The cross belt's worm gearbox sits on the drum shaft by its hollow shaft and needs one arm to stop it turning.

With the drum axis as origin, a fixed 30 mm pin stands 150 mm away, parallel to it. A flanged rubber bush goes on the pin: 42 mm neck, grooved for a 5 mm plate. The gearbox face has four M8 threads on an 85 mm circle, 45° to either side of the line to the pin and again opposite. Its hollow shaft, 40 mm across, stands 4 mm proud of that face.

Torque is 34 N m, 51 N m at starting, in both directions, since the belt reverses. The arm also holds up the motor, 9.5 kg, which lies level with its middle about 200 mm from the drum axis. The drum shaft wobbles a little and must not be forced. Barn air; one per robot, sixty a year.

The motor's weight adds 9.5 × 9.81 × 0.2 = 19 N m to the starting torque in one direction. 70 N m over 150 mm is 470 N at the pin, so a flat plate is plenty. The bush's groove settles its thickness at 5 mm. The rubber takes up the shaft's wobble and the knock at each reversal.

The outline is two discs joined by tangents. At the gearbox the radius is 53.5 mm, which puts 11 mm of plate outside the screw circle. At the pin it is 30 mm, a 9 mm wall round the 42 mm eye; there the pull gives 470 / (2 × 9 × 5) = 5 MPa. A 63 mm hole in the middle clears the hollow shaft by more than 11 mm all round. The four screw holes are 9 mm.

Mild steel S235, laser-cut complete with all its holes, needs no machining: the rubber bush forgives a cut edge. Powder coating keeps off the rust.

CAD program (CadQuery, mm):

```python
"""Belt torque arm."""

import math
import cadquery as cq

CLEAR = {3: 3.2, 4: 4.5, 5: 5.5, 6: 6.6, 8: 9, 10: 11, 12: 13.5, 16: 17.5}
CIRCLE = 85
SCREW = 8
ARM = 150
ARM_T = 5
ARM_EYE = 42
SIDES = (-1, 1)


def corners(width, height, at=(0, 0)):
    return [(at[0] + i * width / 2, at[1] + k * height / 2) for i in SIDES for k in SIDES]


def teardrop(big, small, length):
    """Two discs, at the origin and at x = length, with their tangents."""
    sin = (big - small) / length
    cos = math.sqrt(1 - sin * sin)
    return (
        cq.Workplane("XY")
        .moveTo(big * sin, big * cos)
        .threePointArc((-big, 0), (big * sin, -big * cos))
        .lineTo(length + small * sin, -small * cos)
        .threePointArc((length + small, 0), (length + small * sin, small * cos))
        .close()
    )


arm = (
    teardrop(CIRCLE / 2 + 11, ARM_EYE / 2 + 9, ARM)
    .extrude(-ARM_T)
    .pushPoints([(0, 0)])
    .hole(CIRCLE - 22)
    .pushPoints([(ARM, 0)])
    .hole(ARM_EYE)
    .pushPoints(corners(CIRCLE * math.sqrt(0.5), CIRCLE * math.sqrt(0.5)))
    .hole(CLEAR[SCREW])
)

result = arm
```
